Coarse rotation of the wafer in a mask aligner is done by hand, with a lever that points at the user and swings 35° to each side.

- Datum: the vertical axis of rotation. The hub's socket opens at 52 mm from it: a 6 mm bore for 6 mm, then an M5 thread to 20 mm deep.
- The outer end carries a 14 mm ball knob with an M4 thread, 8 mm deep. The ball's centre lies 6 mm beyond its seat.
- The frame and the mask holder above end at 115 mm. With lever and stage in mid-position, the ball must stand in front of them.
- With the wafer lowered, a drum's rim is 4 mm below the lever's axis, out to 66 mm.
- Turning takes 0.3 N m. Allow a 50 N knock on the ball.
- Build rate: 30 machines a year, one lever each.

The ball has to clear the frame's front at 115 mm, and the drum's rim leaves only 4 mm under the axis. So the lever is long and thin.

Its shank stands 64 mm out of the hub, which puts the ball's centre at 52 + 64 + 6 = 122 mm, 7 mm in front of the frame. Turning then takes 0.3 / 0.122 = 2.5 N. At 5.96 mm in diameter it passes 1 mm over the rim.

A 50 N knock bends it at the socket's mouth with 50 x 70 = 3500 N mm. Over 20.8 mm³ that is 168 MPa, which steel C45 carries. The M5 thread's relief is only 3.7 mm thick, and there the same moment would give 700 MPa. So 6 mm of plain shank sit in the bore ahead of the thread and take the bending.

It is turned from bar and blackened. The M4 end is 7 mm long, 1 mm short of the knob's floor.

CAD program (FreeCAD, mm):

```python
"""Theta lever. The origin lies on its own axis at the socket's mouth, 52 mm from the axis of rotation; z points out to the ball."""

import math
import FreeCAD as App
import Part
from FreeCAD import Vector

RUN = 0.04
RELIEF = {0.5: (0.8, 1), 0.7: (1.1, 1.5), 0.75: (1.2, 2), 0.8: (1.3, 2), 1: (1.6, 2), 1.25: (2, 2.5), 1.5: (2.3, 3), 2: (3, 4)}  # DIN 76, by pitch: under the diameter, wide
SHANK_IN, SHANK_END = 6, 16  # the 6 mm shank sits in a plain bore ahead of its M5 end, which keeps bending off the thread
THETA_LEVER_L = 64


def section(*points):
    """Half section of a turned piece, from diameters and heights."""
    corners = [Vector(d / 2, 0, z) for d, z in points]
    return Part.Face(Part.makePolygon([*corners, corners[0]]))


def stud(d, pitch, tip, shoulder):
    """Half section of a male thread, from its chamfered tip to the relief at its shoulder."""
    under, wide = RELIEF[pitch]
    way = math.copysign(1, shoulder - tip)
    return [(d - under, tip), (d, tip + way * under / 2), (d, shoulder - way * wide), (d - under, shoulder - way * wide), (d - under, shoulder)]


def turned(*points):
    return section(*points).revolve(Vector(0, 0, 0), Vector(0, 0, 1), 360)


result = turned((0, -SHANK_END), *stud(5, 0.8, -SHANK_END, -SHANK_IN), (6 - RUN, -SHANK_IN), (6 - RUN, THETA_LEVER_L), *stud(4, 0.7, THETA_LEVER_L + 7, THETA_LEVER_L)[::-1], (0, THETA_LEVER_L + 7))
Part.show(result)
```
